Where a 2.4 mm fibre cord leaves an LC plug, a side pull would kink it, so it needs a flexible guide that also hides the crimp and stays on without glue. From the plug's front, the plug's body ends at 19.8 mm, a 3.0 mm post follows, and a crimped ring 3.74 mm across runs from 21.9 to 26.7 mm; behind it a covered neck of 3.5 mm reaches 29 mm, and the cord goes on inside a thin tube of 2.8 mm to 47 mm. Plugs stand 6.25 mm apart, a rack door leaves 63 mm from the plug's front, and 1,000,000 pieces are used a year in indoor air.

An elastomer can be both the spring and the fastening, so this is one TPE moulding. Its seat is 3.44 mm across, 0.3 mm under the crimped ring: it stretches over the ring and closes again in front of the ring's edge. A wider mouth helps it on.

The outside is 5.5 mm, or about 5.7 mm where it is stretched over the ring, which leaves 0.55 mm between neighbours. It tapers to 4.7 mm at 49 mm, so it grows softer toward the cord. Four pairs of slots, 0.8 mm wide and 2.5 mm apart, make the rear half flexible. Each pair leaves two bridges 2.2 mm wide, and each is a quarter turn from the one before, so the boot bends in every direction. The slots close as the cord bends, which stiffens the boot.

The bore narrows from the seat to 3.0 mm at the rear, so the core pin draws out of the front.

CAD program (CadQuery, mm):

```python
"""LC boot."""

from math import sqrt
import cadquery as cq

EDGE = 0.2
LC_BLOCK_TO = 19.8
LC_POST_D = 3.0
LC_RING_STEP = 26.7
LC_RING_D = 3.9
LC_RING_BORE = 3.2
LC_BOOT_D, LC_BOOT_TAPER, LC_BOOT_END_D, LC_BOOT_TO = 5.5, 27, 4.7, 49
SLOT_PITCH, LC_SLOT_FROM, LC_SLOTS, LC_SLOT_W, LC_SLOT_WEB = 2.5, 37.2, 4, 0.8, 2.2
LC_BOOT_BORE, BOOT_GRIP, BOOT_LEAD = 3.0, 0.3, 0.5


def crimped(d, bore, onto):
    """Outside diameter of a tube after its bore is closed down."""
    return sqrt(d * d - bore * bore + onto * onto)


def turned(*outline):
    return (
        cq.Workplane("XZ")
        .polyline([(d / 2, z) for d, z in outline])
        .close()
        .revolve(360, (0, 0, 0), (0, 1, 0))
    )


def core(*outline):
    """A round solid that is closed at both ends."""
    return turned((0, outline[0][1]), *outline, (0, outline[-1][1]))


def slotted_boot(body, room, first, count, width, web, planes):
    """Pairs of bending slots, each pair a quarter turn from the one before."""
    boot = body.cut(room)
    for k in range(count):
        slots = (
            cq.Workplane(planes[k % 2])
            .pushPoints([(first + k * SLOT_PITCH, side * web * 1.5) for side in (1, -1)])
            .slot2D(2 * web, width, 90)
            .extrude(2 * web, both=True)
        )
        boot = boot.cut(slots)
    return boot


def lc_boot_room():
    """The boot closes again in front of the crimp ring, whose edge holds it."""
    seat = crimped(LC_RING_D, LC_RING_BORE, LC_POST_D) - BOOT_GRIP
    return core((seat + 2 * EDGE, LC_BLOCK_TO), (seat, LC_BLOCK_TO + BOOT_LEAD), (seat, LC_RING_STEP), (LC_BOOT_BORE, LC_BOOT_TO))


body = core((LC_BOOT_D, LC_BLOCK_TO), (LC_BOOT_D, LC_BOOT_TAPER), (LC_BOOT_END_D, LC_BOOT_TO - EDGE), (LC_BOOT_END_D - 2 * EDGE, LC_BOOT_TO))

result = slotted_boot(body, lc_boot_room(), LC_SLOT_FROM, LC_SLOTS, LC_SLOT_W, LC_SLOT_WEB, ("ZX", "ZY"))
```
